This is the horizontal board under the drawers of a home-assembled nursery chest. Measure from the middle of its front edge.

- Side boards close both ends; their inner faces are 1,054 mm apart. They carry cam bolts 80 and 381 mm back and 8 mm dowels 48 and 413 mm back.
- Two 16 mm upright panels stand on it, centred 463 mm either side of the middle. Their feet hold cams and dowels at the same four depths. Each presses down with up to 600 N.
- A rail covers the front edge, with cam bolts at 0 and ±352 mm and dowels at ±320 mm.
- A thin back panel lies against the rear, 461 mm back, with 3 x 20 screws at 0 and ±350 mm.
- Between side and upright there is only a closed 56 mm space. The middle is open from above, and the underside is open.
- Dry room; 2,000 a year.

The board is 16 mm MDF, 1,054 x 461 mm, cut and bored on a router and lacquered. Each upright stands 64 mm in from a side, so 600 N gives 600 x 64 / (461 x 16² / 6), about 2 MPa. Load doesn't settle the thickness; the cam does, as its 12.5 mm bore leaves 3.5 mm of board.

The cams for the side boards go in from below, because a screwdriver can't reach into the closed space above them. Those for the front rail go in from above, where the drawer space is open. All sit 34 mm from their edge, to suit the bolts.

The uprights' bolts screw into 5 mm holes, 12 mm deep, in the upper face. Dowel holes are 11 mm deep in the face and 20.5 mm in the edges, a little more than the dowel needs. The rear edge has three pilot holes for the back's screws.

The model, in OpenSCAD:

```openscad
// Bottom. The origin is in the middle of the upper face, 230.5 mm behind the front edge; y runs to the rear, z up.

$fn = 96;

WIDTH = 1090;
BOARD = 16;  // carcass and drawers
THICK = 22;  // frame and changing top
FRAME_W = 90;  // stiles and rails
SIDE_INSET = 2;
SIDE_REAR = 494;
BACK_T = 3;
BACK_INSET = 8;
CAM_HOLE = 15.2;
CAM_DEPTH = 12.5;
CAM_SETBACK = 34;
BOLT_HOLE = 5;
BOLT_DEPTH = 12;
BOLT_WAY = 8;
DOWEL_D = 8;
DOWEL_L = 30;
DOWEL_IN_FACE = 10;
FACE_ROOM = 1;
EDGE_ROOM = 0.5;
SMALL = [3, 20];
PILOT = 0.7;
TIP_ROOM = 1;
GRID = 32;
CAM_FROM_END = 80;
RAIL_CAM_X = [-352, 0, 352];
RAIL_DOWEL_X = [-320, 320];
BACK_SCREW_X = [-350, 0, 350];
HANDS = [-1, 1];
OPEN_X = WIDTH / 2 - FRAME_W;
INNER_X = WIDTH / 2 - SIDE_INSET - BOARD;
BACK_Y = SIDE_REAR - BACK_INSET - BACK_T;
PANEL_X = OPEN_X + BOARD / 2;
DEPTH = BACK_Y - THICK;
CAM_Y = [-DEPTH / 2 + CAM_FROM_END, DEPTH / 2 - CAM_FROM_END];
DOWEL_Y = [CAM_Y[0] - GRID, CAM_Y[1] + GRID];
FRONT_CAM_Y = -DEPTH / 2 + CAM_SETBACK;
EDGE_DOWEL = DOWEL_L - DOWEL_IN_FACE + EDGE_ROOM;
EPS = 0.01;

// Drills down from z = 0
module bore(d, depth) {
    translate([0, 0, -depth]) cylinder(d = d, h = depth + EPS);
}

module bottom() {
    difference() {
        // A board under z = 0
        translate([-INNER_X, -DEPTH / 2, -BOARD]) cube([2 * INNER_X, DEPTH, BOARD]);

        // Uprights standing on the board
        for (h = HANDS) {
            for (y = CAM_Y) translate([h * PANEL_X, y, 0]) bore(BOLT_HOLE, BOLT_DEPTH);
            for (y = DOWEL_Y) translate([h * PANEL_X, y, 0]) bore(DOWEL_D, DOWEL_IN_FACE + FACE_ROOM);
        }

        // Ends: dowels and bolts from the edge, cams from below
        for (h = HANDS) {
            for (y = DOWEL_Y)
                translate([h * INNER_X, y, -BOARD / 2]) rotate([0, h * 90, 0]) bore(DOWEL_D, EDGE_DOWEL);
            for (y = CAM_Y) {
                translate([h * INNER_X, y, -BOARD / 2]) rotate([0, h * 90, 0]) bore(BOLT_WAY, CAM_SETBACK);
                translate([h * (INNER_X - CAM_SETBACK), y, -BOARD]) rotate([180, 0, 0]) bore(CAM_HOLE, CAM_DEPTH);
            }
        }

        // Lower rail: dowels and bolts from the front edge, cams from above
        for (x = RAIL_DOWEL_X)
            translate([x, -DEPTH / 2, -BOARD / 2]) rotate([90, 0, 0]) bore(DOWEL_D, EDGE_DOWEL);
        for (x = RAIL_CAM_X) {
            translate([x, -DEPTH / 2, -BOARD / 2]) rotate([90, 0, 0]) bore(BOLT_WAY, CAM_SETBACK);
            translate([x, FRONT_CAM_Y, 0]) bore(CAM_HOLE, CAM_DEPTH);
        }

        // Pilots for the screws through the back
        for (x = BACK_SCREW_X)
            translate([x, DEPTH / 2 + BACK_T, -BOARD / 2])
                rotate([-90, 0, 0]) bore(PILOT * SMALL[0], SMALL[1] + TIP_ROOM);
    }
}

bottom();
```
